Needed: the plate that closes a robot base's connector box and carries everything that plugs in. 1,000 a year.

Seen from inside, x runs from the middle and z up from the base's underside.

- The box's rim is rounded by 16 mm about (±220, 22), (±220, 76) and (±143, 130), with a gasket on it. M6 screws pass at (±135, 18) and (±135, 134), through columns 20 mm across.
- Power connector: flange 140 × 43, body opening 108 × 35, four M4 screws at ±65, ±16 from its centre.
- Signal connector: flange 52 square, body 39 across, four M4 screws at ±20, ±20.
- Air fitting, M10 × 1, 14 mm across flats.
- Inside: a circuit board, 60 × 44, on M3 standoffs at ±25, ±17, and an M6 earth screw.
- Plugs are pushed and pulled at every change of site. IP54.

Everything here is a hole in a flat plate, so I laser cut it from mild steel S235 and tap the small holes afterwards. It is 4.76 mm thick. That gives an M4 thread nearly seven turns, so the connectors need no loose nuts inside, and the plate stands up to plugs being pulled.

The outline follows the box's rim, 472 × 140 mm. The power connector sits near the middle at (−15, 68) and the signal connector beside it at (88, 68), with 7 mm between their flanges. The air fitting goes above the signal connector at (104, 108), about 6 mm clear of its flange. The board stands at (160, 75), 22 mm from the signal connector's body, and the earth screw at (44, 116). The four box screws have 7 mm holes.

The model, in FreeCAD:

```python
"""Connector panel. X is the brief's x and Y its z; Z runs inward from the outer face."""

import math

import FreeCAD as App
import Part
from FreeCAD import Vector


def polar(r, angle, centre=(0, 0)):
    return centre[0] + r * math.cos(math.radians(angle)), centre[1] + r * math.sin(math.radians(angle))


def moved(spots, by):
    return [(a + by[0], b + by[1], *rest) for a, b, *rest in spots]


def oblong(a0, a1, b0, b1, r):
    """A rectangle with round corners, as the circles that an outline runs round."""
    return [(a1 - r, b0 + r, r), (a1 - r, b1 - r, r), (a0 + r, b1 - r, r), (a0 + r, b0 + r, r)]


def inset(circles, by):
    return [(a, b, r - by) for a, b, r in circles]


def corners(a, b):
    return [(a, b), (-a, b), (-a, -b), (a, -b)]


PANEL_T = 4.76
BOX = [(220, 22, 18), (220, 76, 18), (143, 130, 18), (-143, 130, 18), (-220, 76, 18), (-220, 22, 18)]
BOX_SCREWS = [(y, z) for y in (-135, 135) for z in (18, 134)]
POWER_INLET, SIGNAL_INLET, AIR_INLET, EARTH, BOARD_AT = (-15, 68), (88, 68), (104, 108), (44, 116), (160, 75)  # on the panel
INLET_D, INLET_HOLES = 40, corners(20, 20)
POWER_WINDOW = oblong(-54, 54, -17.5, 17.5, 3)
POWER_HOLES = corners(65, 16)
BOARD_HOLES = corners(25, 17)


def arcs(circles):
    """Start, middle and end of each arc of a line that runs anticlockwise round circles."""
    normals = [math.degrees(math.atan2(q[1] - p[1], q[0] - p[0]) - math.acos((p[2] - q[2]) / math.dist(p[:2], q[:2]))) for p, q in zip(circles, circles[1:] + circles[:1])]
    out = []
    for (a, b, r), came, goes in zip(circles, normals[-1:] + normals, normals):
        turn = (goes - came) % 360
        out.append([polar(r, came + turn * f, (a, b)) for f in (0, 0.5, 1)])
    return out


def outline(circles, level=0):
    bends = [[Vector(a, b, level) for a, b in arc] for arc in arcs(circles)]
    edges = []
    for p, q in zip(bends, bends[1:] + bends[:1]):
        edges += [Part.Arc(*p).toShape(), Part.LineSegment(p[2], q[0]).toShape()]
    return Part.Face(Part.Wire(edges))


def prism(circles, level, height):
    return outline(circles, level).extrude(Vector(0, 0, height))


def plate(circles, thickness, holes=(), windows=(), cuts=()):
    """A flat piece: its outline, its cut holes (spots, d) and windows, and what is drilled afterwards."""
    tools = [Part.makeCylinder(d / 2, thickness + 2, Vector(a, b, -1)) for spots, d in [*holes, *cuts] for a, b in spots]
    tools += [prism(window, -1, thickness + 2) for window in windows]
    return prism(circles, 0, thickness).cut(tools)


PANEL = inset(BOX, 2)
PANEL_CUT = [(BOX_SCREWS, 7), ([SIGNAL_INLET], INLET_D)], [moved(POWER_WINDOW, POWER_INLET)]
PANEL_HOLES = [(moved(POWER_HOLES, POWER_INLET) + moved(INLET_HOLES, SIGNAL_INLET), 4), (moved(BOARD_HOLES, BOARD_AT), 3),
               ([EARTH], 6), ([AIR_INLET], 10)]

result = plate(PANEL, PANEL_T, *PANEL_CUT, PANEL_HOLES)
Part.show(result)
```
